Needed: 60,000 a year, three to a tool, of the jaw that grips a blind rivet's steel mandrel.

Datum: the front face and axis of the steel case round the jaws.

- The case has a cone of 12° half angle, 8 mm across at the datum and widening rearward to 15 mm.
- The three jaws share the full circle and must hold mandrels from 1.8 to 4.0 mm thick.
- Behind them is a spring-loaded pusher, 10.8 mm across with a 35° pointed front. Its rim lies 13 mm behind the datum when the jaws are shut.
- In front, a fixed tube of 6.6 mm with a 35° coned end meets the jaws as the case moves forward. It must wedge them open to 4.4 mm.
- The jaws may stand up to 6 mm ahead of the datum when shut.
- Load: 12 kN shared by three. The teeth must bite steel, stroke after stroke.

At 60,000 a year, a small toothed wedge suits metal injection moulding. The steel is 16MnCr5, case hardened to 58 HRC, so the teeth bite while the core stays tough.

Each jaw is a third of a circle with a 12° conical back. It is 17.5 mm long, from the pusher to 4.5 mm ahead of the case. Both ends slope at 35° to match the tube and the pusher, so pressing on them spreads the jaws.

The teeth line a groove of 2.2 mm radius. Fully open, the three grooves form one 4.4 mm bore. Shut, the crests stand 0.75 mm off the axis, a 1.5 mm opening that still squeezes a 1.8 mm mandrel. Teeth are 0.3 mm high at 0.9 mm pitch and draw straight out of the mould. A small flat on the heel keeps the moulding gate's scar off the sliding cone.

The model, in CadQuery:

```python
"""Jaw, placed as when shut. The origin is on the case's axis at the jaw's front end, 4.5 mm ahead of the datum, and z points forward."""

from math import radians, tan
import cadquery as cq

CONE, RAMP = 12, 35  # half angle of the jaws' cone, and slope of their ends
JAW_L, JAW_OUT, JAW_PLAY = 17.5, 4.5, 0.02
JAW_SHUT = 1.5
JAW_GROOVE_R, JAW_BACK_R, JAW_HEEL, TOOTH_PITCH, TOOTH_H = 2.2, 5.9, 5.6, 0.9, 0.3
CASE_MOUTH = 8
PUSHER_D = 10.8


def slope(angle):
    return tan(radians(angle))


JAW_R = CASE_MOUTH / 2 - JAW_OUT * slope(CONE) - JAW_PLAY


def turn(profile, x=0):
    """Revolves a half section, given as (radius, z), about the upright axis at x."""
    return cq.Workplane("XZ", origin=(x, 0, 0)).polyline(profile).close().revolve(360, (0, 0, 0), (0, 1, 0))


def jaw_sector(reach):
    """A third of the chuck between the ramps for the fixed tube and the pusher, with the teeth along its inner edge."""
    crest, axis = JAW_GROOVE_R, JAW_SHUT / 2 - JAW_GROOVE_R
    ends = [((x, (x - JAW_R) * slope(RAMP)), (x, -JAW_L - (x - PUSHER_D / 2) * slope(RAMP))) for x in (0, reach)]
    sector = cq.Workplane("XZ").polyline([*ends[0], *reversed(ends[1])]).close().extrude(2 * reach, both=True)
    third = (
        cq.Workplane("XY")
        .polyline([(JAW_PLAY, 0), (JAW_PLAY + reach, -reach * slope(60)), (JAW_PLAY + reach, reach * slope(60))])
        .close()
        .extrude(2 * JAW_L, both=True)
    )
    teeth = [point for k in range(round(JAW_L / TOOTH_PITCH)) for point in
             ((crest + TOOTH_H, -k * TOOTH_PITCH), (crest, -(k + 0.7) * TOOTH_PITCH))]
    return sector.intersect(third).cut(turn([(0, 0), *teeth, (0, teeth[-1][1])], axis))


cone = turn([
    (0, 1),
    (JAW_R - slope(CONE), 1),
    (JAW_BACK_R, (JAW_R - JAW_BACK_R) / slope(CONE)),
    (JAW_BACK_R, -JAW_L - 1),
    (0, -JAW_L - 1),
])
jaw = jaw_sector(JAW_HEEL).intersect(cone)  # a flat keeps the gate's scar off the cone

result = jaw
```
